Design the bar under the two doors at the gear end of a rubber mill. It ties the housing's side walls together, holds that end down on the base and carries the doors' lower pivots.

- Datum: the outer plane of the housing's end, the machine's centreline and the top of the base.
- Side walls: inner faces at ±528 mm. Each has a 40 mm return in the end plane, 2 mm thick, with an inside bend radius of 2 mm.
- Base: M8 threads 33 mm in from the end plane, at ±300 mm.
- Pivots: shoulder screws with 10 mm of M6 thread, 12 mm in, at ±472 mm.
- Shut doors fill the first 22 mm behind the end plane. The larger weighs about 13 kg (0.8 m² of 2 mm sheet).
- A 12 x 60 mm door post stands on the bar, from 22 to 34 mm in and 142 mm behind the centreline.
- Grease and dust are about. 60 a year.

One straight bar can do all three jobs, so I saw it from 40 x 12 mm flat bar in S235. It only needs drilling and tapping in a jig, and it welds readily to the walls.

- **Length, 1052 mm:** the bar lies against the backs of the returns. Each end stops 2 mm short of the wall, so its square corner clears the inside of the bend.
- **Thickness, 12 mm:** the pivot screws have 10 mm of thread, which ends 2 mm above the base. In an 8 mm bar they would strike the base before their shoulders seat.
- **Width, 40 mm:** the bar reaches from 2 to 42 mm behind the end plane. That takes in the pivots at 12 mm, the whole foot of the door post and the bolts at 33 mm.
- **Bolt holes, 9 mm:** an M8 cap screw's 13 mm head stays 4.5 mm behind the shut doors.

The model, in build123d:

```python
"""End door sill.

x runs into the housing from the middle of the bar, which lies 22 mm behind the end plane; y runs to the rear from the centreline, and z up from the top of the base.
"""

from functools import cache
from build123d import *

SIDES = (-1, 1)
HALF_DEPTH = 530
SHEET = 2
BEND_R = 2
RETURN = 40
JAMB_Y, WALL_IN = HALF_DEPTH - RETURN, HALF_DEPTH - SHEET
PIVOT_IN = 12
PIVOT_EDGE = 14
DOOR_GAP = 4
DOOR_BAR_W = 40
DOOR_BAR_T = 12
SILL_BOLTS = [(11, -300), (11, 300)]
CLEAR = {4: 4.5, 5: 5.5, 6: 6.6, 8: 9, 10: 11, 12: 13.5, 16: 17.5, 20: 22}
ADD, CUT = Mode.ADD, Mode.SUBTRACT
UP = (Align.CENTER, Align.CENTER, Align.MIN)
TO = {"+x": Rot(0, 90, 0), "-x": Rot(0, -90, 0), "+y": Rot(-90, 0, 0), "-y": Rot(90, 0, 0), "+z": Rot(0, 0, 0), "-z": Rot(180, 0, 0)}
ORIGIN = [(0, 0, 0)]


def on(point, way="+z", spin=0):
    """A place at point, with its z along way."""
    return Pos(*point) * TO[way] * Rot(0, 0, spin)


def span(size):
    """From and to: a pair as it is, a number about zero."""
    return sorted(size) if isinstance(size, (tuple, list)) else (-size / 2, size / 2)


def width(pair):
    return pair[1] - pair[0]


def middle(pair):
    return (pair[0] + pair[1]) / 2


def at_z(z, points):
    return [(x, y, z) for x, y in points]


def block(x, y, z, mode=ADD):
    x, y, z = span(x), span(y), span(z)
    with Locations((middle(x), middle(y), middle(z))):
        Box(width(x), width(y), width(z), mode=mode)


def boss(d, length, way="+z", points=ORIGIN, mode=ADD):
    with Locations(*[on(p, way) for p in points]):
        Cylinder(d / 2, length, align=UP, mode=mode)


def drill(d, depth, way="+z", points=ORIGIN):
    boss(d, depth, way, points, CUT)


def end_door_bar(bolted):
    with BuildPart() as bar:
        block(DOOR_BAR_W, 2 * (WALL_IN - BEND_R), (0, DOOR_BAR_T))
        drill(6, DOOR_BAR_T, "+z", [(PIVOT_IN - SHEET - DOOR_BAR_W / 2, s * (JAMB_Y - DOOR_GAP - PIVOT_EDGE), 0) for s in SIDES])  # M6
        if bolted:
            drill(CLEAR[8], DOOR_BAR_T, "+z", at_z(0, SILL_BOLTS))
    return bar.part


@cache
def make_end_door_sill():
    return end_door_bar(True)


result = make_end_door_sill()
```
